- Two of these turn a pinion's rotation into the opposed strokes of a gripper's jaws. 120 a year.
- Datum: the pinion's axis, with the jaw's travel along y. The jaw is drawn open and closes by 26 mm toward −y.
- Pinion: module 1, 18 teeth, 20°, 9 mm wide, steel. Its teeth are 0.1 mm thinner than half the pitch.
- Jaw: a 3 mm plate below, with two 3.4 mm screw holes at x = 14, y = 112 and 132.
- The aluminium bridge above has a channel whose side wall is at x = 18.1, its end at y = 144 and its roof 10 mm above the jaw plate. A cross pocket breaks the side wall from y = −9 to 9.
- Force along the rack: 100 N, 120 at most.
- It works over open carriers, so no grease.

Running dry against a steel pinion and an aluminium wall points to acetal. The bar is sawn to length, and the teeth are cut across one edge.

- Its back lies at x = 18, only 0.1 mm from the channel wall. The teeth push it away with 100 x tan 20° = 36 N, 112 mm from the nearer screw; unsupported, it would bend clear of the pinion. The wall holds it in mesh. It is broken right behind the pinion, so the rack runs on to y = −12 and bears on 3 mm of wall beyond the pocket even when the jaw is open; across the 18 mm between, it bends by only about 0.01 mm.
- A tooth is 2.38 mm thick at its root. With 120 N at its tip the stress is 270 / 8.5 = 32 MPa, about half of what acetal yields at.
- Fifteen gaps run from y = −9 to 35, about 9 mm past the mesh at both ends of the stroke.
- It is 9 mm thick, like the pinion, and clears the roof by 1 mm. M3x10 screws from below get 7 mm of thread.
- Backlash of 0.1 mm is cut into the gaps; with the pinion's thinned teeth the mesh has 0.2 mm.

The part in CadQuery (millimetres):

```python
"""Rack."""

from math import pi, radians, tan
import cadquery as cq

MODULE = 1
TEETH = 18
W = 9
RACK_L = 152
RACK_END = 140
RACK_BACK = 18
RACK_X = 14
RACK_SCREWS = (112, 132)
BACKLASH = 0.1
GEAR_R = MODULE * TEETH / 2
JAW_THREAD = 3


def rack_gaps():
    return [k * pi * MODULE for k in range(-3, 12)]


m, slope = MODULE, tan(radians(20))
half = pi * m / 4 + BACKLASH / 2
tip, root = GEAR_R - m, GEAR_R + 1.25 * m

profile = [(RACK_BACK, RACK_END), (RACK_BACK, RACK_END - RACK_L), (tip, RACK_END - RACK_L)]
for y in rack_gaps():
    profile += [
        (tip, y - half - m * slope),
        (root, y - half + 1.25 * m * slope),
        (root, y + half - 1.25 * m * slope),
        (tip, y + half + m * slope),
    ]
profile.append((tip, RACK_END))

rack = (
    cq.Workplane("XY")
    .polyline(profile)
    .close()
    .extrude(W)
    # jaw threads
    .faces(">Z")
    .workplane(origin=(0, 0, 0))
    .pushPoints([(RACK_X, y) for y in RACK_SCREWS])
    .hole(JAW_THREAD)
)

result = rack
```
